Lift booms plug into tubes on a drone's wing, and their power plugs must mate blind. This piece holds the jack inside the tube, for clockwise booms only. Datum: its front face at x = 0, x toward the tube's mouth, z up, tube axis at y = z = 0; mm.

- Tube bore: 40. One 2.2 x 9.5 tapping screw enters from below at x = -9; with it out, the piece must draw out for service.
- Jack: 18 long, front flush; section 22 x 10, narrower at the top, sides leaning 10 degrees. It must be able to shift slightly to follow the plug.
- The boom carries a key 6 wide and 5 deep, centred at y = -8.6, z = 12.3 (35 degrees from the top). It reaches 26 ahead of the plug's face and must turn the boom to its right roll before the contacts meet.
- Booms of the other hand must not go in.
- 200 a year.

Blind mating needs two things: the boom turned true before the plug arrives, and a jack that gives a little. The key handles the first. Its slot is 14.6 mm wide at the face and narrows over 8 mm to 6.6 mm, leaving 0.3 mm each side. It runs through the full length, since the key is longer than the piece, and its floor stays 2 mm clear of the jack's opening. A key on the other side meets solid nylon. If that boom is rolled 70 degrees, its key does find the slot, but its plug is rolled too: it stands 21 mm tall before an opening 13 mm high, and stops on the front face before the contacts meet.

For the second, the D-shaped opening is larger than the jack by 1.5 mm above and below and by 1.2 mm at each leaning side, to take a soft rubber cushion. The cushion must be bonded to both, since the opening has no stop to hold the jack lengthwise.

The body is a disc 39.7 mm across and 18 mm long, a sliding fit in the bore, with 0.6 mm chamfers. The single screw, in a 1.7 mm pilot hole, fixes both depth and roll. Two further 8 mm holes run through below the jack.

Sintered PA12 forms slot, opening and holes together, and holds a tapping screw well.

CAD program (FreeCAD, mm):

```python
"""Jack carrier."""

import math

import FreeCAD as App
import Part
from FreeCAD import Vector

ROTOR_X = 485
SOCKET_BORE = 40
SOCKET_END = 312
BOOM_INSERTED = 90
BOOM_START = SOCKET_END - BOOM_INSERTED - ROTOR_X
BOOM_PLUG = (22, 10)
BOOM_JACK_L = 18
BOOM_PLUG_GAP = 0.5
CARRIER_NOSE = 3
CUSHION_T = 1.5
BOOM_FACE = BOOM_START - CARRIER_NOSE
JACK_FACE = BOOM_FACE - BOOM_PLUG_GAP
JACK_SCREW_X = JACK_FACE - BOOM_JACK_L / 2
BOOM_KEY, BOOM_KEY_R, BOOM_KEY_ANGLE, BOOM_KEY_PLAY, BOOM_KEY_FLARE = (26, 6, 5), 15, 35, 0.3, (8, 4)
PILOT_D = 1.7  # for 2.2 tapping screws


def holes(places, diameter, length):
    return [Part.makeCylinder(diameter / 2, length, Vector(0, y, z), Vector(-1, 0, 0)) for y, z in places]


def d_shape(size, length, grow=0):
    """A connector's section, narrower at the top, so that it mates one way only."""
    w, h = size[0] / 2 + grow, size[1] / 2 + grow
    top = w - 2 * h / math.tan(math.radians(80))
    points = [Vector(0, y, z) for y, z in [(-w, -h), (w, -h), (top, h), (-top, h), (-w, -h)]]
    shape = Part.Face(Part.makePolygon(points)).extrude(Vector(-length, 0, 0))
    corners = [e for e in shape.Edges if e.BoundBox.XLength > length / 2]
    return shape.makeFillet(2.5 + grow, corners)


def key_plane(hand):
    """The key stands to one side on clockwise booms (hand 1) and to the other on anticlockwise ones, so at the right roll neither enters the other's slot."""
    roll = App.Placement(Vector(0, 0, 0), App.Rotation(Vector(1, 0, 0), hand * BOOM_KEY_ANGLE))
    return roll * App.Placement(Vector(0, 0, BOOM_KEY_R), App.Rotation())


hand = 1

side, (flare_l, flare_w) = BOOM_KEY[1] / 2 + BOOM_KEY_PLAY, BOOM_KEY_FLARE
flank = [(0, side + flare_w), (-flare_l, side), (-BOOM_JACK_L, side)]

carrier = Part.makeCylinder(SOCKET_BORE / 2 - 0.15, BOOM_JACK_L, Vector(0, 0, 0), Vector(-1, 0, 0))
carrier = carrier.makeChamfer(0.6, [e for e in carrier.Edges if isinstance(e.Curve, Part.Circle)])

jack = d_shape(BOOM_PLUG, BOOM_JACK_L, CUSHION_T)
wires = holes([(-7.5, -12), (7.5, -12)], 8, BOOM_JACK_L)

outline = flank + [(x, -y) for x, y in flank[::-1]]
floor = -BOOM_KEY[2] / 2 - 0.5
points = [Vector(x, y, floor) for x, y in outline + outline[:1]]
slot = Part.Face(Part.makePolygon(points)).extrude(Vector(0, 0, 10))
slot = slot.transformed(key_plane(hand).toMatrix())

pilot = Part.makeCylinder(PILOT_D / 2, 9.5, Vector(JACK_SCREW_X - JACK_FACE, 0, -SOCKET_BORE / 2))

result = carrier.cut([jack, *wires, slot, pilot]).removeSplitter()
Part.show(result)
```
